Dust must stay out of an electric actuator and grease must stay in, at the place where its rod leaves the housing. Design the seal for that gap.

The rod is hard chromed, 15.9 mm in diameter, and slides 100 mm each way at up to 125 mm/s for 5 million cycles. Its drag counts against a small motor: rod seal and guides together may take 15 N.

The seat is a closed groove in an aluminium cover. From the cover's front face, z = 0, the groove runs from z = 1.5 to 7.5 at 24 mm diameter. Its front opening is 20 mm and its rear opening 17 mm. Nothing may stand out past z = 0. The seal goes in by hand through the front opening. At assembly a 15.5 mm steel rod end passes through first and mustn't cut it. Behind it the rod starts at 15.3 mm and tapers up to its full size in 1 mm.

Indoor air, mineral grease, 3,000 a year.

Two jobs call for two lips: the front one leans forwards and scrapes the rod, the rear one leans back and holds the grease. NBR stands mineral grease, and it folds enough to enter a closed groove through the 20 mm opening.

Both lips stand at about 15.6 mm in the groove. The 15.9 mm rod then bends each by 0.15 mm, which keeps contact with little drag, while the 15.5 mm rod end is just under their size and slips through; the rod's taper spreads them after it. Between the lips the bore opens to 17.8 mm, so only the two edges rub.

The heel is 24.4 mm across, so the groove grips it by 0.2 mm a side and it doesn't travel with the rod. But that squeeze shrinks the whole ring, lips included, by about 0.4 mm in diameter. So both lips are 16 mm when free and close to about 15.6 mm. Moulded at 15.6 mm, they would close to about 15.2 mm: the rod would bend them by 0.35 mm instead of 0.15, and the rod end would be 0.3 mm too big to slip through. At 5.8 mm wide it has 0.2 mm of room along the groove. The front lip ends at z = 0.1, inside the cover.

The seal is pressed and cured in a mould that parts at the heel's front edge and between the lips; the lips strip off their pins. Drag and wear are to be tested.

The model, in build123d:

```python
"""Rod seal. The front lip scrapes the rod, the rear lip keeps the grease in."""

from math import dist
from build123d import *

SEAL_Z = 1.5
SEAL_LIP_D, SEAL_WAIST_D, SEAL_HEEL_D = 16, 17.8, 24.4  # when free; the groove grips the heel by 0.2, which closes the lips to about 15.6, so the rod bends them by 0.15
SEAL_OUT = [(16.8, 0.1), (19.2, 2), (21.6, 2), (22, SEAL_Z), (SEAL_HEEL_D, SEAL_Z), (SEAL_HEEL_D, 7.3),
            (22.2, 7.3), (21.6, 5.2), (19.4, 5.2), (16.8, 7.1)]
SEAL_IN = [(SEAL_LIP_D, 0.3), (SEAL_LIP_D, 0.55), (SEAL_WAIST_D, 2.4), (SEAL_WAIST_D, 4.8), (SEAL_LIP_D, 6.55), (SEAL_LIP_D, 6.8)]


def chamfered(corners):
    """The (diameter, z) points of a run of corners, with their chamfers worked out."""
    points = [corners[0][:2]]
    for before, (d, z, *size), after in zip(corners, corners[1:], corners[2:]):
        if not size:
            points.append((d, z))
            continue
        for to_d, to_z, *_ in (before, after):
            share = size[0] / dist((d / 2, z), (to_d / 2, to_z))
            points.append((d + (to_d - d) * share, z + (to_z - z) * share))
    return points + [corners[-1][:2]]


def half_section(outside, inside=None):
    """The sketch of a turned piece."""
    loop = outside + (inside or [(0, outside[0][1]), (0, outside[-1][1])])[::-1]
    with BuildSketch(Plane.XZ) as section:
        Polygon(*[(d / 2, z) for d, z in chamfered([loop[-1], *loop, loop[0]])[1:-1]], align=None)
    return section.sketch


with BuildPart() as seal:
    revolve(half_section(SEAL_OUT, SEAL_IN), Axis.Z)

result = seal.part
```
